At the front of a mobile robot, one removable piece closes an opening in a steel wall and carries two charging pads and a laser scanner.

Datum: the opening's lower edge, on the centre line; (x, z) in mm.
- Opening: x = ±98, up to z = 107.
- M4 threads in the wall at (±113, 18) and (±113, 98).
- Pads: copper, 66 wide and 36 high with corners of 5 mm radius, centred at (±80, 74). Each has two M4 screws 20 apart, one above the other, in brass sleeves 7 across and 8 long, which carry the current to nuts behind.
- Pads carry 48 V and 5 A, and must stay insulated from wall and scanner.
- The dock presses on each pad with 20 N.
- Scanner: 0.67 kg, back face 80 × 42, centred at z = 83, M4 threads at ±32 and ±13. Its plugs fill 39 × 16 in the middle.
- A bumper hangs above z = 132 at the wall; from 73 mm ahead of the wall, its edge reaches down to z = 109.
- Dust, drips. 60 a year.

Making the closing plate itself the insulator saves bushes round every contact. Acetal takes up little water, cuts cleanly and is stiff enough: 20 N on a pad, 33 mm from the wall screws, gives about 1 MPa.

The plate is 8 mm thick, as long as the brass sleeves, so the nuts clamp metal and the plastic cannot creep under them. Extruded sheet comes a few tenths thicker, which would leave the nuts on plastic, so the sheet is first milled to 8 mm, within 0.05 mm. It is laser cut to 250 × 116 mm, overlaps the opening by 27 mm at the sides and 7 mm at the top, and is then drilled. To come off, it is first lowered 10 mm, so that its top passes under the bumper's edge.

The sleeves sit in 7.1 mm holes. Behind the plate the contacts stay inside the opening, 18 mm from its steel edge at their centres. In front, 7 mm of plastic lie between each pad and the scanner. The upper wall screws come nearer: their button heads, 7.6 mm across, are 3.3 mm from the pads' corners. At 48 V about 2 mm is enough even in damp dirt, but no wide washers may go under these heads. A 46 × 24 mm window passes the scanner's plugs, and its four screws come from behind.

The part in OpenSCAD (millimetres):

```openscad
// Charging block. x is right, y ahead from the robot's middle, z up from the ground: the opening's lower edge is at z = 72, the wall's front face at y = 300.

$fn = 96;

TUB_Y = 300;
TUB_LOW = 70;
HATCH_X = 125;
HATCH_TOP = 186;
HATCH_SCREWS = [for (x = [-113, 113], z = [90, 170]) [x, z]];
BLOCK_T = 8;
CHARGE_XS = [-80, 80];
CHARGE_Z = 146;
CHARGE_PITCH = 20;
SLEEVE_D = 7;
SCANNER_ZS = [134, 176];
CLEAR = 4.5;  // for M4

SCANNER_Z = (SCANNER_ZS[0] + SCANNER_ZS[1]) / 2;
SCANNER_SCREWS = [for (x = [-32, 32], z = [-13, 13]) [x, SCANNER_Z + z]];
CHARGE_SCREWS = [for (x = CHARGE_XS, z = [CHARGE_PITCH / 2, -CHARGE_PITCH / 2]) [x, CHARGE_Z + z]];


module rectangle(x0, x1, y0, y1, r) {
    offset(r)
        translate([x0 + r, y0 + r])
            square([x1 - x0 - 2 * r, y1 - y0 - 2 * r]);
}

module holes(places, d) {
    for (place = places)
        translate(place)
            circle(d = d);
}

module charging_block() {
    translate([0, TUB_Y + BLOCK_T, 0])
        rotate([90, 0, 0])
            linear_extrude(BLOCK_T)
                difference() {
                    rectangle(-HATCH_X, HATCH_X, TUB_LOW, HATCH_TOP, 6);
                    rectangle(-23, 23, SCANNER_Z - 12, SCANNER_Z + 12, 4);  // for the scanner's plugs
                    holes(HATCH_SCREWS, CLEAR);
                    holes(SCANNER_SCREWS, CLEAR);
                    holes(CHARGE_SCREWS, SLEEVE_D + 0.1);
                }
}

charging_block();
```
